- Carries the two halves of a plastic cover behind a hospital stand's arm; one of the pair also carries a circuit board.
- Datum: middle of the seat, y across the arm, z away from it.
- Seat: two spacers with M5 threads at y = ±100, z = 0.
- Cover halves: 3 mm thick, inner faces at y = ±173. Their M5 screws come in from the sides at x = 0, z = 22, with no access behind for a nut or spanner.
- Board: 100 × 60 mm, long side across the arm, holes on 92 × 52 mm.
- Staff push on the cover's side: allow 200 N.
- Needed: 200 a year.

With no hand behind the cover, the threads for its screws have to be part of the bracket. I fold one strip of 3 mm DC01, 80 wide, into a wide U whose ears end at y = ±173, flat against the cover. Each ear has a hole for a clinched M5 nut, pressed in before fitting.

The ears are 36 high, so the nut at z = 22 sits clear of the bend. A push of 200 N there gives 200 × 22 / (80 × 3² / 6) = 37 MPa.

Two 5.5 mm holes meet the spacers, and four M3 threads in the floor take the board's posts. Both brackets have the threads, so there is one part to stock. It is zinc-plated, since it is out of sight.

The part in OpenSCAD (millimetres):

```openscad
// Rear bracket.

$fn = 96;

BOTH = [-1, 1];
WALL = 3;
OVER = 1;

CLEAR = 5.5;  // M5, ISO 273
CLINCH = 6.4;  // shank of an M5 clinch nut
POST_THREAD = 3;

BOARD_LENGTH = 100;
BOARD_WIDTH = 60;
BOARD_HOLE_INSET = 4;

REAR_HALF = 176;
BRACKET_WIDTH = 80;
BRACKET_THICKNESS = 3;
BRACKET_EAR = 36;
BRACKET_HOLE_Y = 100;
EAR_HOLE_Z = 22;

t = BRACKET_THICKNESS;
out = 2 * t;  // outside radius of the bends
half = REAR_HALF - WALL - out;

// One side of the bent sheet, filled up to the height top.
module channel(r, top) {
    hull() {
        for (a = BOTH)
            translate([a * half, out]) circle(r);
        translate([-half - r, out]) square([2 * (half + r), top - out]);
    }
}

// Hole through a sheet whose middle is at the origin.
module hole(d) {
    cylinder(h = t + 2 * OVER, d = d, center = true);
}

difference() {
    rotate([90, 0, 90])
        linear_extrude(BRACKET_WIDTH, center = true)
            difference() {
                channel(out, BRACKET_EAR);
                channel(out - t, BRACKET_EAR + OVER);
            }

    for (a = BOTH) {
        // Rear bracket screws
        translate([0, a * BRACKET_HOLE_Y, t / 2]) hole(CLEAR);

        // Clinch nuts for the rear cover screws
        translate([0, a * (half + out - t / 2), EAR_HOLE_Z])
            rotate([90, 0, 0]) hole(CLINCH);

        // Threaded holes for the board's posts
        for (b = BOTH)
            translate([
                b * (BOARD_WIDTH / 2 - BOARD_HOLE_INSET),
                a * (BOARD_LENGTH / 2 - BOARD_HOLE_INSET),
                t / 2
            ]) hole(POST_THREAD);
    }
}
```
